Above a delivery robot's electronics lies an open bay with its sensors. This part is the floor of the bay and the rain roof below it. Datum: centre, x left, y rear, mm.

- It rests on 20 wide rails, outer size 400 square, with M5 screws at (±190, ±60), (0, 190) and (60, −190).
- Posts 20 square, centred at (190, ±190) and (−190, 190), run through. The one at (−190, −190) ends below.
- On top: scanner, one 1/4-20 screw at (−147, −143); camera, M4 at (±20, −132); strut, M5 at (−166, −66), pressing with 150 N.
- Hung below, put on from underneath: M4 screws at (−45, 75), (−45, 155), (−130, −40) and (−130, 20).
- Cable grommets: 36 mm at (−95, −86), 12 mm at (95, −81).
- 20 a year.

A roof should have few openings, so this is one flat sheet with no bends: 2 mm 5052, laser-cut, edges broken, powder-coated. It is bedded on its rails in sealant.

Three corners are notched, leaving 0.5 mm to the posts. The fourth stays whole and covers the short post's end, so nothing rises there to block the scanner.

The strut decides the thickness. It stands 14 mm inside the rail's edge, and its 150 N spread over about 40 mm there. That gives 150 x 14 / (40 x 4 / 6) = 79 MPa, acceptable for this alloy.

The hung units are screwed to pressed-in M4 nuts, because two millimetres hold too few turns of thread, and loose nuts would have to be held from the bay. Scanner and camera are screwed from below through plain clearance holes.

The part in build123d (millimetres):

```python
"""Sensor deck. The roof of the electronics; it is bedded on its rails in sealant."""

from build123d import *

LOW = (Align.CENTER, Align.CENTER, Align.MIN)
CUT = Mode.SUBTRACT
SIDES = (1, -1)  # left, right
CLEAR = {3: 3.4, 4: 4.5, 5: 5.5, 6: 6.6}  # clearance holes
CLINCH = {3: (4.2, 6.3, 1.5), 4: (5.4, 7.9, 2), 5: (6.4, 8.7, 2), 6: (8.7, 11, 4)}  # self-clinching nuts: hole, body, height
NUT_HOLE = {d: sizes[0] for d, sizes in CLINCH.items()}
LEAD = 0.5  # gap between the notches and the posts
PROFILE = 20
PROFILE_ROUND = 18
HALF = 200
INNER, SLOT_LINE = HALF - PROFILE, HALF - PROFILE / 2
FRAME_Z = 90
MID_Z = 600
SHEET, THICK_SHEET = 2, 3
DECK_HALF = 198
DECK_SCREW = 60
SHELF_Z = 310
SHELF_TOP = SHELF_Z + THICK_SHEET
EAR = 10
UNITS = {
    "Motor driver": ((150, 80, 31), (0, -10), FRAME_Z, [(40, 20), (-40, 20), (55, -10), (-60, -15), (55, -26), (62, 26)]),
    "Brake chopper": ((40, 130, 30), (157, 100), FRAME_Z, [(0, -50)]),
    "Computer": ((180, 120, 55), (-80, 100), SHELF_TOP, [(x, -48) for x in range(-75, 76, 15)]),
    "Inertial unit": ((30, 30, 14), (-30, -15), SHELF_TOP, [(0, 0)]),
    "Converter 12 V": ((50, 56, 30), (45, -122), SHELF_TOP, [(14, 18), (-14, -18)]),
    "Converter 5 V": ((50, 56, 22), (45, -42), SHELF_TOP, [(14, 18), (-14, -18)]),
    "Converter 19 V": ((50, 56, 30), (45, 38), SHELF_TOP, [(14, -18), (-14, 18)]),
    "Safety relay": ((24, 90, 70), (100, -105), SHELF_TOP, [(0, y) for y in (-36, -12, 12, 36)]),
    "Fuse block": ((40, 88, 30), (97, 63), SHELF_TOP, [(x, y) for x in (10, -10) for y in (36, 18, 0, -18, -36) if (x, y) != (10, -18)]),
    "First contactor": ((44, 46, 48), (150, 110), SHELF_TOP, [(10, 14), (10, -14), (-12, 0)]),
    "Second contactor": ((44, 46, 48), (150, 15), SHELF_TOP, [(10, 14), (10, -14), (-12, 0)]),
    "Precharge unit": ((44, 30, 28), (45, 102), SHELF_TOP, [(-12, 0), (12, 0), (0, 0)]),
    "Router": ((100, 70, 34), (-45, 115), MID_Z, [(x, -24) for x in (-20, -5, 10)]),
    "Lidar box": ((70, 50, 26), (-130, -10), MID_Z, [(0, -15), (10, 15), (-20, 15)]),
}
GROMMET_HOLE = 36
BAY_WAY = (-95, -86)
ANTENNA_WAY = (95, -81)
BOX_WAY_D = 10
STRUT_AT = (-166, -66)
LIDAR_AT = (-147, -143)
CAMERA_AT = (0, -132)
CAMERA_SCREW = 20


def corners(x, y):
    return [(sx * x, sy * y) for sy in SIDES for sx in SIDES]


def bores(spots, d, z0, z1, mode=CUT):
    """Upright holes, or with Mode.ADD bosses, from z0 to z1."""
    with Locations(*[(x, y, z0) for x, y in spots]):
        Cylinder(d / 2, z1 - z0, align=LOW, mode=mode)


def rounded(w, h, radius, plane=Plane.XY, at=(0, 0)):
    with BuildSketch(plane) as sketch:
        with Locations(at):
            RectangleRounded(w, h, radius)
    return sketch.sketch


def unit_screws(*names):
    """Where the ears of cased units are screwed down."""
    return [(x, y + s * (size[1] + EAR) / 2) for size, (x, y), _, _ in map(UNITS.get, names) for s in SIDES]


BASE_UNITS, SHELF_UNITS, DECK_UNITS = [[name for name, unit in UNITS.items() if unit[2] == z] for z in (FRAME_Z, SHELF_TOP, MID_Z)]
DECK_SPOTS = [*corners(SLOT_LINE, DECK_SCREW), (0, SLOT_LINE), (DECK_SCREW, -SLOT_LINE)]
CAMERA_SPOTS = [(CAMERA_AT[0] + s * CAMERA_SCREW, CAMERA_AT[1]) for s in SIDES]

notch = INNER - LEAD
with BuildPart() as deck:
    extrude(rounded(2 * DECK_HALF, 2 * DECK_HALF, PROFILE_ROUND - 2), SHEET)
    with Locations(*[(x, y, 0) for x, y in corners(notch + PROFILE, notch + PROFILE)[:3]]):
        Box(2 * PROFILE, 2 * PROFILE, SHEET, align=LOW, mode=CUT)
    bores(DECK_SPOTS, CLEAR[5], 0, SHEET)
    bores([BAY_WAY], GROMMET_HOLE, 0, SHEET)
    bores([LIDAR_AT], CLEAR[6], 0, SHEET)
    bores(CAMERA_SPOTS, CLEAR[4], 0, SHEET)
    bores([ANTENNA_WAY], BOX_WAY_D + 2, 0, SHEET)
    bores(unit_screws(*DECK_UNITS), NUT_HOLE[4], 0, SHEET)
    bores([STRUT_AT], CLEAR[5], 0, SHEET)

result = deck.part
```
